Tools bolt to this plate on the end of a 20 x 12 mm steel rail that slides through a block 56 mm wide, whose mounting surface lies 19 mm below the rail's axis. From that axis, M4 rail screws stand at (y, z) (4, 1.5) and (-4, -1.5), and 2.5 mm dowels, 3 mm proud, at (5.5, -2.6) and (-5.5, 2.6); tools have M4 threads with 8 mm sleeves on 26 x 25 mm about (-2, 2.2). On the rail's top, at z 6, lies a 0.5 mm steel sheet 18.5 mm wide, with magnets in it under a cover that rises to z 10; the sheet starts 0.2 mm from the rail's end, and nothing stands out below the rail. In a crash two buffers at y ±22.5, z 12.5 hit its inner face with 2.1 kN together. A steel switch vane, 35 x 9 x 4 mm, with M3 screws 23 mm apart goes on the +y edge inside the block's width, and the plate must not fit upside down; 400 a year.

The buffers push well above the rail, so the plate pries on its screws: the upper one gets 1.8 × 2.1 = 3.8 kN. Under its head that is about 170 MPa, which 6061-T6 bears.

I mill the plate 52 x 36 x 10 mm and anodise it black. It spans y -28 to 24, so the vane ends flush with the block, and it clears the mounting surface by 3.2 mm. The rail screws' heads sink 4.5 mm and keep 5.5 mm of metal under them. Tool screws come from behind through 8 mm counterbores, with 2 mm sleeve seats in front.

Screws and dowels look the same after half a turn. A third pin, pressed in at (-8, -7.35), passes just under the rail and blocks the wrong way round: there it would come above the rail, 0.4 mm too low to pass over the magnets' sheet. The top and the -y edge each get two M4 threads with sleeve seats for more tooling. Those in the -y edge run out into the tool screws' counterbores, so a screw may go in there 9 mm at most, or it meets a tool screw's head.

The model, in build123d:

```python
"""Right end plate."""

import math
from build123d import *

WIDTH = 56
SIDE = WIDTH / 2
LEAD_IN = 0.3  # chamfer of bores and seats
SEAT_D, SEAT_DEPTH = 8, 2  # H7 seat for a centring sleeve
PITCH = {2: 0.4, 2.5: 0.45, 3: 0.5, 4: 0.7, 5: 0.8, 11: 0.75}  # ISO metric; M11 is fine
CLEAR = {2: 2.2, 2.5: 2.7, 3: 3.4, 4: 4.5}
RAIL_H = 12
RAIL_SCREWS = [(4, 1.5), (-4, -1.5)]  # y, z
RAIL_DOWELS = [(5.5, -2.6), (-5.5, 2.6)]  # pressed into each end, they place and clock its plate
RAIL_DOWEL_D, RAIL_DOWEL_L, RAIL_DOWEL_IN = 2.5, 8, 5
PLATE_T, PLATE_W, PLATE_H, PLATE_CORNER = 10, 52, 36, 0.7
PLATE_Y, PLATE_Z = PLATE_W / 2 - SIDE, 2.2  # the plate's middle; its -y edge is flush with the block's side
PLATE_FACE_HOLES = [(PLATE_Y + a * 13, PLATE_Z + b * 12.5) for a in (-1, 1) for b in (-1, 1)]
PLATE_TOP_HOLES = [PLATE_Y - 5.5, PLATE_Y + 5.5]
PLATE_SIDE_HOLES = [PLATE_Z - 11.5, PLATE_Z + 11.5]
PLATE_TOP_THREAD, PLATE_SIDE_THREAD = 9, 9.5  # depths
HEAD_BORE_D, HEAD_BORE_DEPTH = 7.5, 4.5  # for the rail's M4 screws
KEY_PIN_D, KEY_PIN_L, KEY_PIN_OUT, KEY_PIN_GAP = 2.5, 10, 4, 0.1  # it passes under the rail, so the plate goes on one way only
KEY_PIN_AT = (-8, -RAIL_H / 2 - KEY_PIN_GAP - KEY_PIN_D / 2)
VANE_THREAD = 5.5  # M3
DOWEL_FIT = 0.02  # holes are reamed so much under for a press fit, or over for a slip fit


def turned(*points):
    """A solid of revolution about Z through (radius, z) points."""
    with BuildPart() as body:
        with BuildSketch(Plane.XZ):
            Polygon(*points, align=None)
        revolve(axis=Axis.Z)
    return body.part


def hole(*steps, point=False, lead=LEAD_IN):
    """The room of a stepped hole, down from z = 0: (diameter, depth) for each step, with a lead-in and perhaps a drill point."""
    points, top = [(0, 0), (steps[0][0] / 2 + lead, 0)], lead
    for d, depth in steps:
        points += [(d / 2, -top), (d / 2, -depth)]
        top = depth
    points.append((0, -top - point * d / 2 / math.tan(math.radians(59))))
    return turned(*dict.fromkeys(points))


def drill_depth(d, thread):
    """The tap drill goes two pitches beyond the thread."""
    return round(thread + 2 * PITCH[d], 1)


def tapped(d, thread, seat=False, drilled=None, lead=LEAD_IN):
    """A blind tapped hole, perhaps under the seat of a centring sleeve."""
    steps = [(SEAT_D, SEAT_DEPTH)] * seat + [(d, thread), (d - PITCH[d], drilled or drill_depth(d, thread))]
    return hole(*steps, point=True, lead=lead)


def reamed(d, fit, pin_in):
    """A blind hole for a dowel that goes pin_in deep."""
    return hole((d + fit, pin_in + 0.5), (d - 0.2, pin_in + 1.5), point=True)


def sink(tool, normal, *places):
    """Cuts a hole at each place on a face whose outward normal is given."""
    with Locations(*[Plane(place, z_dir=normal) for place in places]):
        add(tool, mode=Mode.SUBTRACT)


PY = (0, 1, 0)
NY = (0, -1, 0)
PZ = (0, 0, 1)
out = 1

inner, outer, middle = (-out, 0, 0), (out, 0, 0), out * PLATE_T / 2
with BuildPart() as plate:
    with BuildSketch(Plane.YZ) as face:
        with Locations((PLATE_Y, PLATE_Z)):
            Rectangle(PLATE_W, PLATE_H)
        chamfer(face.vertices(), PLATE_CORNER)
    extrude(amount=out * PLATE_T)
    chamfer(plate.faces().filter_by(Axis.X).edges(), LEAD_IN)

    # the rail's screws and dowels, and the key pin
    sink(hole((HEAD_BORE_D, HEAD_BORE_DEPTH), (CLEAR[4], PLATE_T)), outer, *[(out * PLATE_T, y, z) for y, z in RAIL_SCREWS])
    sink(reamed(RAIL_DOWEL_D, DOWEL_FIT, RAIL_DOWEL_L - RAIL_DOWEL_IN), inner, *[(0, y, z) for y, z in RAIL_DOWELS])
    sink(reamed(KEY_PIN_D, -DOWEL_FIT, KEY_PIN_L - KEY_PIN_OUT), inner, (0, *KEY_PIN_AT))

    # tool faces: M4 screws from behind with sleeve seats in front, M4 threads in two edges, and the vane's in the third
    sink(hole((SEAT_D, HEAD_BORE_DEPTH), (CLEAR[4], PLATE_T)), inner, *[(0, y, z) for y, z in PLATE_FACE_HOLES])
    sink(hole((SEAT_D, SEAT_DEPTH)), outer, *[(out * PLATE_T, y, z) for y, z in PLATE_FACE_HOLES])
    sink(tapped(4, PLATE_TOP_THREAD, seat=True), PZ, *[(middle, y, PLATE_Z + PLATE_H / 2) for y in PLATE_TOP_HOLES])
    sink(tapped(4, PLATE_SIDE_THREAD, seat=True), NY, *[(middle, PLATE_Y - PLATE_W / 2, z) for z in PLATE_SIDE_HOLES])
    sink(tapped(3, VANE_THREAD), PY, *[(middle, PLATE_Y + PLATE_W / 2, z) for z in PLATE_SIDE_HOLES])

result = plate.part
```
